A drone's folding propeller has two blades, each turning on its own pivot in a fork. This piece is the fork's upper side. Origin: the rotor's axis, with the pivots on x.

- Below it: a hub with a flat middle block reaching x = ±19.8, and a 10 mm central bore that should stay open.
- Four M4 screws pass through into the motor, on a 24 mm circle, at 45 degrees to x.
- Pivots at x = ±32: an M5 screw through each, tightened on a steel bush. A 22 mm plastic washer under this piece must be fully backed.
- Load: at full speed each blade pulls outward with about 2 kN, of which 1.3 kN reaches this side of the fork.
- Both pivots must match closely, or the propeller shakes.
- Blades fold 90 degrees each way. Outdoors, on a drone that sprays crops; 400 a year.

Everything it rests on lies in one plane, so this is a flat plate. I cut it by laser from 3 mm 7075, with every hole in the same cut, which keeps the two pivots equally far from the axis.

The outline is a 38 mm disc with straight flanks running out to 12 mm radii round the pivots. Those ends back the 22 mm washers with 1 mm to spare and carry no extra mass at the rim.

At a pivot, 1.3 kN on a 5 mm screw in 3 mm of plate presses with 87 MPa. Beside the hole 18.7 x 3 mm of metal remain, which see 23 MPa. Both are far below the alloy's yield of about 500 MPa.

The M5 holes are 5.3 mm, closer than the 4.5 mm holes are to their M4 screws, since the pivots set the balance. Tumbling takes the laser's edge off. The metal is left bare, so how it stands up to the spray is to be tested.

The model, in FreeCAD:

```python
"""Hub cap."""

import math
import FreeCAD as App
import Part
from FreeCAD import Vector

CLEAR = {3: 3.4, 4: 4.5, 5: 5.5}
SIDES = (1, -1)


def on_arm(angle, along, across=0):
    """Plan position of a point measured along a line from the origin, at this angle to x, and to the line's left."""
    a = math.radians(angle)
    return along * math.cos(a) - across * math.sin(a), along * math.sin(a) + across * math.cos(a)


def both_sides(points):
    return [(side * x, y) for side in SIDES for x, y in points]


ARM_ANGLES = (45, 135, 225, 315)
PROP_SCREWS = [on_arm(a, 12) for a in ARM_ANGLES]  # four M4 on a 24 mm circle
PROP_PILOT = 10
PIVOT = 32
ROOT_R = 12
HUB_R = 19
HUB_CAP = 3


def hub_plan():
    slope = math.degrees(math.asin((HUB_R - ROOT_R) / PIVOT))
    (x0, y0), (x1, y1) = on_arm(90 - slope, HUB_R), on_arm(90 - slope, ROOT_R)
    hub = [Vector(x0, -y0), Vector(x0, y0), Vector(-x0, y0), Vector(-x0, -y0)]
    root = [Vector(PIVOT + x1, -y1), Vector(PIVOT + x1, y1), Vector(-PIVOT - x1, y1), Vector(-PIVOT - x1, -y1)]
    outline = [
        Part.LineSegment(hub[0], root[0]),
        Part.Arc(root[0], Vector(PIVOT + ROOT_R, 0), root[1]),
        Part.LineSegment(root[1], hub[1]),
        Part.Arc(hub[1], Vector(0, HUB_R), hub[2]),
        Part.LineSegment(hub[2], root[2]),
        Part.Arc(root[2], Vector(-PIVOT - ROOT_R, 0), root[3]),
        Part.LineSegment(root[3], hub[3]),
        Part.Arc(hub[3], Vector(0, -HUB_R), hub[0]),
    ]
    return Part.Face(Part.Wire([curve.toShape() for curve in outline]))


part = hub_plan().extrude(Vector(0, 0, HUB_CAP))
for d, points in ((CLEAR[4], PROP_SCREWS), (5.3, both_sides([(PIVOT, 0)])), (PROP_PILOT, [(0, 0)])):
    for x, y in points:
        part = part.cut(Part.makeCylinder(d / 2, HUB_CAP, Vector(x, y, 0)))

result = part
Part.show(result)
```
